The clamps of a drilling machine get their oil from a power unit behind the arm. Its tank is wanted, 120 a year.
- It hangs on the arm's vertical back, on a flat area 450 mm wide and 130 mm high, and swings with the arm.
- It holds 4 litres of mineral oil. The level must be visible from behind, and the oil must drain without taking the unit apart.
- A steel lid, 360 x 215 mm, closes it over a 1 mm gasket. The lid's underside is 124 mm above the tank's sole.
- On the lid stand motor, valves and manifold. With pump and lid they weigh about 32 kg, all carried by the tank.
- The pump hangs under the lid, 62 mm to one side of the middle. It takes up 176 x 80 mm and reaches 106 mm down, where it sucks.
- Chips and coolant fall on the outside.

This tank is also the bracket for a 32 kg power unit, so I cast it in grey iron, with its fixing ears in one piece with the walls. There are no welds to leak, and only the rim, the back and the seats of sight glass and drain plug on the rear wall need facing.

Walls and floor are 8 mm thick. The room inside is 344 x 200 mm, so 4 litres stand about 59 mm deep, or 67 mm above the sole, and a little higher with the pump in. The sight glass has its middle at 80 mm and its hole starts at 63.5, so the level shows in its lower half. The pump's inlet ends 10 mm above the floor, where dirt can settle below it.

The room's corners are cut off by 22 mm. That leaves solid pillars for the lid's four M8 threads, with 6 mm of iron between thread and oil.

The ears are 12 mm thick and stand out 30 mm on each side, where a key reaches the four M10 screws past the walls. The G1/4 drain is low in the rear wall.

The part in OpenSCAD (millimetres):

```openscad
// Oil tank.

$fn = 96;

eps = 0.01;

G_1_4 = 13.16;
CLEAR_10 = 11;
TANK_L = 360;
TANK_W = 216;
TANK_H = 124;
TANK_SCREWS = grid([-196, 196], [25, 95]);
TANK_LID_SCREWS = grid([-168, 168], [-96, 96]);
TANK_GASKET_T = 1;
TANK_GLASS = [90, 80];
TANK_DRAIN = [-90, 17];

x = TANK_L / 2;
y = TANK_W / 2;
rim = TANK_H - TANK_GASKET_T;

function grid(us, vs) = [for (u = us, v = vs) [u, v]];

// Rounds the outer corners of a profile.
module rounded(radius) {
    offset(r = radius) offset(delta = -radius) children();
}

module octagon(u0, u1, v0, v1, corner) {
    polygon([
        [u0 + corner, v0], [u1 - corner, v0],
        [u1, v0 + corner], [u1, v1 - corner],
        [u1 - corner, v1], [u0 + corner, v1],
        [u0, v1 - corner], [u0, v0 + corner]
    ]);
}

// Holes along Y, at places given as x, z.
module holes_y(d, start, end, at) {
    for (spot = at)
        translate([spot[0], end, spot[1]])
            rotate([90, 0, 0])
                cylinder(d = d, h = end - start);
}

// Holes along Z, at places given as x, y.
module holes_z(d, start, end, at) {
    for (spot = at)
        translate([spot[0], spot[1], start])
            cylinder(d = d, h = end - start);
}

module tank_room() {
    rounded(6) octagon(8 - x, x - 8, 8 - y, y - 8, 22);
}

module tank_casting() {
    difference() {
        union() {
            linear_extrude(height = rim)
                rounded(12) square([TANK_L, TANK_W], center = true);
            translate([-x - 30, -y, 8])
                cube([TANK_L + 60, 12, TANK_H - 20]);
        }
        translate([0, 0, 8])
            linear_extrude(height = rim - 8 + eps) tank_room();
    }
}

difference() {
    tank_casting();
    holes_y(CLEAR_10, -y - eps, 12 - y + eps, TANK_SCREWS);
    holes_z(8, TANK_H - 21, TANK_H, TANK_LID_SCREWS);
    holes_y(33, y - 8 - eps, y + eps, [TANK_GLASS]);
    holes_y(G_1_4, y - 8 - eps, y + eps, [TANK_DRAIN]);
}
```
